Closing the top of a microscope's zoom lens, this tube holds two lenses and carries the camera. Zero is the lens body's top face, 49 mm across, with an M42 x 1 thread going down 13 mm. A 23.96 mm guide tube ends 6 mm below zero and must be centred; a wave washer, 24.7 to 29.6 mm across, needs a face 12 mm below. Both lenses are 20 mm across. The lower goes in from below, its hollow upper face's rim 3.2 mm up; the other from above, its lowest point 16.5 mm up, on a face of 24.6 mm radius. A ring threaded M27 x 1 from 8.5 to 23 mm up is screwed 2.5 mm either way, and moves the camera's adapter, bored 25 mm from 23 to 46 mm up, which must slide and swivel. The camera side bends the tube with about 3 N m. 3,000 a year.

Everything here depends on one axis, so it is a single turning in 6061, anodised black against stray light.

The lower plug is threaded M42 x 1 and ends 12 mm down, as the washer needs; its 24 mm bore centres the guide tube with 0.04 mm of play and 0.5 mm to spare at the end. A 2 mm flange seats on the body. The lens pockets are 20.1 mm across, one open below and one above, with an 18.5 mm passage between whose ends are the seats.

Outside, M27 x 1 runs up to 20 mm, where a 24.95 mm spigot begins and continues to 43 mm. With the adapter raised 2.5 mm, about 17 mm of it is still guided. The spigot's wall is 2.4 mm, and 3 N m stresses it by less than 4 MPa. Reliefs behind both outside threads let the tool run out and the flange seat.

CAD program (CadQuery, mm):

```python
"""Camera tube. The lens body's top face, the brief's zero, is at z = 42."""

from math import copysign, sqrt
import cadquery as cq

RELIEF = 2  # width of the groove behind a thread
BODY_TOP = 42
BODY_UPPER_D = 49
NECK_D, NECK_Z = 31, 47.5
TUBE_THREAD, SPIGOT_D, SPIGOT_LOW, TUBE_TOP, TUBE_CLEAR = 27, 25, 62, 85, 18.5
PLUG_THREAD, PLUG_LOW, PLUG_LID = 42, 30, 2
ADAPTER_TOP = 91
FLANGE_FOCAL = 17.526
GUIDE_D = 24
GUIDE_TOP = 36
REAR_D, REAR_FACE, REAR_T = 20, -17.35, 5
REDUCER_D, REDUCER_FACE, REDUCER_T = 20, 24.62, 7.1
REAR_Z = 37
REDUCER_Z = ADAPTER_TOP + FLANGE_FOCAL - 42.9 - REDUCER_T  # the upper lens's lowest point; its top lies 42.9 below the camera's sensor


def sag(radius, d):
    return radius - copysign(sqrt(radius**2 - d**2 / 4), radius)


rear_seat, reducer_seat = REAR_Z + REAR_T - sag(REAR_FACE, REAR_D), REDUCER_Z + sag(REDUCER_FACE, TUBE_CLEAR)
lid, spigot, ceiling = BODY_TOP + PLUG_LID, SPIGOT_D - 0.05, GUIDE_TOP + 0.5
rear_bore, reducer_bore = REAR_D + 0.1, REDUCER_D + 0.1

# Half section: (diameter, z)
section = [
    # plug thread and its groove
    (GUIDE_D + 2 * 0.3, PLUG_LOW),
    (PLUG_THREAD - 2 * 0.7, PLUG_LOW),
    (PLUG_THREAD, PLUG_LOW + 0.7),
    (PLUG_THREAD, BODY_TOP - RELIEF),
    (PLUG_THREAD - 1.5, BODY_TOP - RELIEF),
    (PLUG_THREAD - 1.5, BODY_TOP),
    # lid
    (BODY_UPPER_D - 2 * 0.2, BODY_TOP),
    (BODY_UPPER_D, BODY_TOP + 0.2),
    (BODY_UPPER_D, lid - 0.5),
    (BODY_UPPER_D - 2 * 0.5, lid),
    # neck
    (NECK_D, lid),
    (NECK_D, NECK_Z - 0.3),
    (NECK_D - 2 * 0.3, NECK_Z),
    # tube thread and its groove
    (TUBE_THREAD - 1.5, NECK_Z),
    (TUBE_THREAD - 1.5, NECK_Z + RELIEF),
    (TUBE_THREAD, NECK_Z + RELIEF),
    (TUBE_THREAD, SPIGOT_LOW - 0.7),
    (TUBE_THREAD - 2 * 0.7, SPIGOT_LOW),
    # spigot
    (spigot, SPIGOT_LOW),
    (spigot, TUBE_TOP - 0.5),
    (spigot - 2 * 0.5, TUBE_TOP),
    # bore, from the top down
    (reducer_bore + 2 * 0.3, TUBE_TOP),
    (reducer_bore, TUBE_TOP - 0.3),
    (reducer_bore, reducer_seat),
    (TUBE_CLEAR, reducer_seat),
    (TUBE_CLEAR, rear_seat),
    (rear_bore, rear_seat),
    (rear_bore, ceiling),
    (GUIDE_D, ceiling),
    (GUIDE_D, PLUG_LOW + 0.3),
]

tube = (
    cq.Workplane("XZ")
    .polyline([(d / 2, z) for d, z in section])
    .close()
    .revolve(360, (0, 0, 0), (0, 1, 0))
)

result = tube
```
